A swinging robot arm has a cast lug that runs against a fixed stop at both ends of its travel, and this part softens the blow from either side. The lug is 20 mm wide, with a flat end and an M4 thread in it at 82.5 mm from the joint's axis; the fixed stop's flat faces cover the 12 mm of the lug next to that end, out to 87 mm radius, and a ring of 73 mm radius passes underneath. Peak torque is 395 N m, contact should begin about 2° before metal would meet, and the 400 a year, plus spares, must be changeable with one screw.

One U-shaped piece cushions both directions: its legs lie on the lug's two sides and a bridge joins them over the end, where a single M4 screw holds it. I mould it in TPU, since 400 a year and spares repay a simple two-plate mould.

The legs are 3 mm thick, as 2° at 82.5 mm is 2.9 mm, and 14 mm long, which covers the stop's 12 mm. The bridge is 4 mm. At peak torque the force is 395 / 0.0825 = 4.8 kN on about 12 × 10 mm, as the stop's face ends 86 mm out along the lug and the leg begins at 76 mm. That makes some 40 MPa. That is hard on the material, so the buffer counts as a wearing part.

It is 14 mm wide at the tips of the legs, which leaves 2.5 mm to the ring. The open ends lean in by 4°, so the mould's halves shut on a slope between the legs and do not scrape. The outer faces have half a degree of draft.

CAD program (build123d, mm):

```python
"""Stop buffer. The origin is on the lug's flat end at the screw, 82.5 from the joint's axis; z points out of the lug and y lies along the radius."""

import math
from build123d import *

DRAFT = 1
J2_LUG_WIDTH = 20
BUFFER_T = 3
BUFFER_BRIDGE = 4
BUFFER_LEG = 14
BUFFER_WIDTH = 14
BUFFER_LEAN = 4
CLEARANCE = {3: 3.4, 4: 4.5, 5: 5.5, 6: 6.6, 8: 9}
TOP = (Align.CENTER, Align.CENTER, Align.MAX)


def tan(degrees):
    return math.tan(math.radians(degrees))


CENTRE = [(0, 0)]


def outline(points, plane=Plane.XZ):
    """A closed sketch through the points; a third number rounds that corner."""
    with BuildSketch() as sketch:
        Polygon(*[p[:2] for p in points], align=None)
        for x, y, *radius in points:
            if radius:
                fillet(sketch.vertices().sort_by_distance((x, y, 0))[0], radius[0])
    return plane * sketch.sketch


def bores(plane, spots, d, depth, mode=Mode.SUBTRACT):
    """Holes that go in from the plane, against its normal."""
    with Locations(*[Location(plane) * Pos(x, y) for x, y in spots]):
        Cylinder(d / 2, depth, align=TOP, mode=mode)


def buffer_section():
    """A U whose legs lie on the lug's two sides; their outer faces have draft."""
    half, outer = J2_LUG_WIDTH / 2, J2_LUG_WIDTH / 2 + BUFFER_T
    top = outer - (BUFFER_LEG + BUFFER_BRIDGE) * tan(DRAFT / 2)
    return [(-outer, -BUFFER_LEG), (-half, -BUFFER_LEG), (-half, 0), (half, 0), (half, -BUFFER_LEG), (outer, -BUFFER_LEG), (top, BUFFER_BRIDGE, 2), (-top, BUFFER_BRIDGE, 2)]


def buffer_side():
    """Its two open ends lean in from the tips of the legs, so that the mould's halves shut on a slope between the legs."""
    foot = BUFFER_WIDTH / 2
    top = foot - (BUFFER_LEG + BUFFER_BRIDGE) * tan(BUFFER_LEAN)
    return outline([(-foot, -BUFFER_LEG), (foot, -BUFFER_LEG), (top, BUFFER_BRIDGE), (-top, BUFFER_BRIDGE)], Plane.YZ)


with BuildPart() as buffer:
    extrude(outline(buffer_section()), BUFFER_WIDTH / 2, both=True)
    extrude(buffer_side(), J2_LUG_WIDTH, both=True, mode=Mode.INTERSECT)
    bores(Plane.XY.offset(BUFFER_BRIDGE), CENTRE, CLEARANCE[4], BUFFER_BRIDGE)

result = buffer.part
```
